In a humanoid robot's wrists and neck, a small gearmotor turns the hand or head through this piece, and four are needed a year. Heights count from the motor's face: the 6 mm motor shaft stands 23 mm out and has a 0.5 mm flat, two 10 × 19 × 5 ball bearings fill the span from 4 to 14 mm, an encoder ring with a 34 mm bore and a step for a 40 mm edge sits from 14.6 to 17.8, and the driven link's face lies at 23.5 with a 12 mm recess (12.3 at the wrists) and four M3 threads on a 32 mm circle. It passes up to 3.2 N m of torque and 1.5 N m of tilting, indoors and dry.

Everything here is round about one axis, so I turn it from 42CrMo4 and ream the 6 mm bore. The journal is 10.01 mm, a light press in the bearings' inner rings, which leaves a 2 mm wall. The torque goes from the set screw straight into the flange, so the journal bears only the tilting, which gives 1,500 / 86 = 17 MPa of bending there. In aluminium the thin journal would be three times as springy.

A 12.6 mm shoulder stops the inner rings without touching the outer ones. Above it stands a 40 mm flange, 7 mm thick, whose edge also centres the encoder ring. The link's M3 screws come from below and sink 3.2 mm into the flange, clear of the ring. A pilot of 11.97 mm rises 2 mm into the link.

A radial M4 hole at 20 mm takes a long set screw that bears on the motor shaft's flat. It can be reached from outside once the joint is together. Whether this joint stays free of play under reversing torque has to be tried.

The model, in FreeCAD:

```python
"""Spindle."""

import FreeCAD as App
import Part
from FreeCAD import Vector

CLEARANCE = {2: 2.4, 2.5: 2.9, 3: 3.4, 4: 4.5, 5: 5.5, 6: 6.6}
LEAD_IN = 0.5
FIT = 0.01
X, Y, Z = Vector(1, 0, 0), Vector(0, 1, 0), Vector(0, 0, 1)


def ring_of(count, circle, z, start=45):
    return [App.Rotation(Z, start + k * 360 / count).multVec(Vector(circle / 2, 0, z)) for k in range(count)]


def lathe(profile):
    """A profile of (radius, z) revolved about z."""
    points = [Vector(r, 0, z) for r, z in profile]
    return Part.Face(Part.makePolygon(points + points[:1])).revolve(Vector(0, 0, 0), Z, 360)


ARM_HALF = 33
BLOCK = (2 * ARM_HALF, 42, 14)
FLANGE_D, FLANGE_LOW, FLANGE_TOP, FLANGE_PILOT, FLANGE_CIRCLE, FLANGE_SUNK = 40, 16.5, 23.5, 12, 32, 3.2
SPINDLE_SCREW = Vector(-FLANGE_D / 2, 0, 20)
SPINDLE = [(3, 4), (4.5, 4), (5 + FIT / 2, 4.5), (5 + FIT / 2, BLOCK[2]), (6.3, BLOCK[2]), (6.3, FLANGE_LOW), (FLANGE_D / 2, FLANGE_LOW), (FLANGE_D / 2, FLANGE_TOP),
           (FLANGE_PILOT / 2 - 0.015, FLANGE_TOP), (FLANGE_PILOT / 2 - 0.015, FLANGE_TOP + 1.5), (FLANGE_PILOT / 2 - LEAD_IN, FLANGE_TOP + 2), (3, FLANGE_TOP + 2)]

spindle = lathe(SPINDLE)
for place in ring_of(4, FLANGE_CIRCLE, FLANGE_LOW):
    spindle = spindle.cut(Part.makeCylinder(CLEARANCE[3] / 2, FLANGE_TOP - FLANGE_LOW, place, Z))
    spindle = spindle.cut(Part.makeCylinder(6 / 2, FLANGE_SUNK, place, Z))
spindle = spindle.cut(Part.makeCylinder(4 / 2, FLANGE_D / 2, SPINDLE_SCREW, X))

result = spindle.removeSplitter()
Part.show(result)
```
